- The crown of a steered wheel's fork on a 635 kg floor robot: it joins two fork legs to the steering gear above.
- Above: the gear's flat steel face, 217 mm across. A 40 mm spigot on the steering axis stands 7 mm below it. Four M8 screws come from below, on a radius of 38 mm, at 45° to the wheel's axle.
- Below: two upright steel legs, 8 mm thick, outer faces 126 mm apart, each 120 mm long where it meets this part. Their height can be cut to suit.
- The tyre's crown runs 22 mm below the gear's face.
- A fixed guard begins 106 mm from the axis.
- Load: 3.7 kN upward, and 1,520 N of drive force at the floor, 272 mm below the gear's face.
- 400 a year, splashed with water.

Height is the scarce thing: plate, screw heads and a running tyre share 22 mm. A flat plate of 8 mm S235 leaves 14 mm over the tyre, enough for the 8 mm heads of the M8 screws. It is laser cut, welded to the legs and powder coated, with the top face, the middle hole and the seats of the screw heads masked: 0.1 mm of powder on the hole's wall would use up its 0.2 mm of play on the spigot, and powder under the screws' clamp creeps and lets them loosen. Masked steel would rust in the splashing water, so once the plate is bolted up, and before the wheel goes in, the joint's edge, the hole and the screw heads are brushed with anti-rust wax.

At 142 × 136 mm it stands 8 mm proud of the legs on every side, which gives a ledge for the welds. Its corners stay within 100 mm of the axis, inside the guard. The 40.2 mm hole centres on the spigot, and the four holes are 9 mm.

The wheel's weight only presses the plate against the gear. The drive force tips it: 1,520 × 0.272 = 413 N m, over 95 mm from the front edge to the far screws, pulls with 4.4 kN. Half of that on each leg, 32 mm from its screw, bends a strip of 59 × 8 mm to 111 MPa, under half of the yield.

The part in CadQuery (millimetres):

```python
"""Fork top. The origin lies on the floor under the steering axis: z points up, x along the wheel's axle, and the gear's face is at z = 272."""

import cadquery as cq

FORK_HALF = 63
FORK_T = 8
FORK_Z = 264
KINGPIN_D = 40
KINGPIN_BOLT_R = 38
CLEAR = {3: 3.4, 4: 4.5, 5: 5.5, 6: 6.6, 8: 9}  # ISO 273 medium

top = (
    cq.Workplane("XY", origin=(0, 0, FORK_Z))
    .rect(2 * FORK_HALF + 16, 136)
    .extrude(FORK_T)
    .edges("|Z")
    .fillet(10)
    .faces(">Z")
    .workplane(origin=(0, 0, 0))
    .hole(KINGPIN_D + 0.2)
    .polarArray(KINGPIN_BOLT_R, 45, 360, 4)
    .hole(CLEAR[8])
)

result = top
```
